Design the frame that carries a rubber-bodied cable junction between two tilt joints in a damp vault. The datum is the centre of the body's flat back, which rests on this part. The body is 357 mm long, 52 mm wide and 41 mm deep. A front plate lies 42 mm in front of the datum and is held by M6 bolts at 187.5 mm along and 17.5 mm across, each way; its side flanges hang 42.5 mm either side of the centre line, from 23 mm forward. The tilt plates bear on end faces 400 mm apart. Each has a pivot hole 10.5 mm in front of the datum and five M6 holes, 45 degrees apart, on an 18 mm radius round it; angle steps of 20 degrees or finer are wanted. A 450 N push toward the back can act 50.8 mm from the middle. No spanner reaches inside. 2,000 a year.

The frame is one strip of 3 mm stainless 304 bent into a back, two legs and two return flanges. The returns leave 358 mm between them, so the 357 mm body drops in, and they take the front plate's bolts.

The push gives 450 x 149 x 251 / 400 = 42 Nm in the back. A flat 52 x 3 mm strip would see 540 MPa. So the back is widened along its lower edge and turned up into a 21 mm lip, which brings the stress to about 117 MPa in straight bending, under a yield near 205. The lip stands clear of the body and stops short of the front plate's flange.

Since no spanner reaches inside, the legs are pierced for welded nuts and a welded pivot stud. Three nuts 60 degrees apart, against holes 45 degrees apart, give 15 degree steps. The returns have four more nut holes.

Laser and brake suit the volume. The holes lie near bends, so they are drilled last.

The part in FreeCAD (millimetres):

```python
"""Rear support. z = 0 is the outer face of its back, 3 mm behind the brief's datum.

BACK_Z, BODY_Z, PLATE_Z and PIVOT_Z are counted from the vault's wall.
"""

import math
import FreeCAD as App
import Part
from FreeCAD import Vector

SUPPORT_T = 3
BOLT_HOLE = 6.6
BODY_H = 41
BODY_GAP = 1
BACK_Z, SUPPORT_L, LEG_W = 42.5, 400, 52
LIP_Y, LIP_L, LIP_TAPER = 35, 372, 6  # the back is wider along its lower edge
LIP_H, LIP_CUT = 21, 15  # which is turned up as a stiffening lip
RETURN_L, FIX_X, FIX_Y = 21, 187.5, 17.5  # return flanges and their bolts
PILOT_HOLE = 8
PLATE_BOLTS = [(s * FIX_X, k * FIX_Y) for s in (1, -1) for k in (1, -1)]
BODY_Z = BACK_Z + SUPPORT_T
PLATE_Z = BODY_Z + BODY_H + BODY_GAP
LEG_X, SUPPORT_H = SUPPORT_L / 2, PLATE_Z - BACK_Z
PIVOT_Z, INDEX_R = 56, 18
LEG_ANGLES = (-60, 0, 60)


def rounded_block(l, h, r, z):
    """A block as wide as the legs, centred in x and y, with its edges along y rounded."""
    block = Part.makeBox(l, LEG_W, h, Vector(-l / 2, -LEG_W / 2, z))
    edges = [e for e in block.Edges if e.BoundBox.YLength > LEG_W - 0.1]
    return block.makeFillet(r, edges)


def lip_block(y, z, r):
    """A block from y to the middle and from z to the lip's top, with its lower outer edge rounded."""
    block = Part.makeBox(LIP_L, -y, LIP_H - z, Vector(-LIP_L / 2, y, z))
    edges = [e for e in block.Edges if e.CenterOfMass.distanceToPoint(Vector(0, y, z)) < 0.01]
    return block.makeFillet(r, edges)


def index_holes(angles):
    """The index holes of a tilt joint: (across, out from the pivot)."""
    return [(INDEX_R * math.sin(math.radians(a)), INDEX_R * math.cos(math.radians(a))) for a in angles]


def lip_root():
    """The flat that widens the support's back as far as the lip's bend."""
    x, y = LIP_L / 2, LIP_Y - 2 * SUPPORT_T
    points = [(-x, -y), (x, -y), (x + LIP_TAPER, -LEG_W / 2), (-x - LIP_TAPER, -LEG_W / 2)]
    return Part.Face(Part.makePolygon([Vector(px, py, 0) for px, py in points + points[:1]]))


# back, legs and return flanges
support = rounded_block(SUPPORT_L, SUPPORT_H, 2 * SUPPORT_T, 0)
support = support.cut(rounded_block(SUPPORT_L - 2 * SUPPORT_T, SUPPORT_H - 2 * SUPPORT_T, SUPPORT_T, SUPPORT_T))
opening_l = SUPPORT_L - 2 * RETURN_L
support = support.cut(Part.makeBox(opening_l, LEG_W, SUPPORT_H, Vector(-opening_l / 2, -LEG_W / 2, SUPPORT_H / 2)))

# lip, with its upper corners cut off
lip = lip_block(-LIP_Y, 0, 2 * SUPPORT_T).cut(lip_block(SUPPORT_T - LIP_Y, SUPPORT_T, SUPPORT_T))
x = LIP_L / 2
outline = [
    (-x, 0),
    (x, 0),
    (x, LIP_H - LIP_CUT),
    (x - LIP_CUT, LIP_H),
    (-x + LIP_CUT, LIP_H),
    (-x, LIP_H - LIP_CUT),
]
outline = Part.Face(Part.makePolygon([Vector(px, -LIP_Y, pz) for px, pz in outline + outline[:1]]))
lip = lip.common(outline.extrude(Vector(0, LIP_Y, 0)))

root = lip_root().extrude(Vector(0, 0, SUPPORT_T))
support = support.multiFuse([root, lip]).removeSplitter()

# pivot and index holes through both legs
pivot_h = PIVOT_Z - BACK_Z
holes = [Part.makeCylinder(BOLT_HOLE / 2, SUPPORT_L, Vector(-LEG_X, 0, pivot_h), Vector(1, 0, 0))]
for y, z in index_holes(LEG_ANGLES):
    holes.append(Part.makeCylinder(PILOT_HOLE / 2, SUPPORT_L, Vector(-LEG_X, y, pivot_h + z), Vector(1, 0, 0)))

# bolt holes in the return flanges
for x, y in PLATE_BOLTS:
    holes.append(Part.makeCylinder(PILOT_HOLE / 2, SUPPORT_T, Vector(x, y, SUPPORT_H - SUPPORT_T)))

result = support.cut(holes)
Part.show(result)
```
